In the tool end of a robot arm, a cable lies in a flat spiral that winds and unwinds as the last joint turns, up to a full turn each way. This part is the floor under it, and keeps it off the circuit board and solder joints below.

Requirements:

- It rests in a round room of 25 mm radius, on a ledge that reaches in to 23 mm. The ledge is broken for about 7 mm by a socket's hole.
- The spiral needs 11 mm of height; the ceiling is 12.5 mm above the ledge.
- Parts below reach to 0.4 mm under the ledge.
- The cable, 3.6 mm thick, rises from below at 11 mm from the axis.
- It can be fitted over the free cable end and taken out for service.
- Yearly need: 2,000.

The cable rubs on this floor at every turn, so it must be smooth, thin and insulating. Polyester sheet is all three, and a flat ring can be cut from it on a steel-rule die with no further work.

At 1 mm thick it leaves the spiral 11.5 mm. The outside is Ø49.4, 0.3 mm free on each side in the room. That leaves 1.7 mm of rim on the ledge, enough for a self-adhesive strip that peels off for service; the ring bridges the break at the socket.

The eye is Ø27. A cable centred at 11 mm and 3.6 mm thick reaches out to 12.8 mm, so it clears the eye's edge by 0.7 mm as it comes up. A larger eye would take floor from under the inner turns.

CAD program (FreeCAD, mm):

```python
"""Tool glide disc."""

import FreeCAD as App
import Part
from FreeCAD import Vector

SPIRAL_ROOM, GLIDE_DISC, GLIDE_PLAY = 14, 1, 0.3  # in base and tool body: the wall of the bus spiral's room below the skin; thickness and play of the disc that is its floor
TOOL_GLIDE_EYE = 13.5

r = 39
eye = TOOL_GLIDE_EYE

disc = Part.makeCylinder(r - SPIRAL_ROOM - GLIDE_PLAY, GLIDE_DISC)
disc = disc.cut(Part.makeCylinder(eye, GLIDE_DISC))

result = disc
Part.show(result)
```
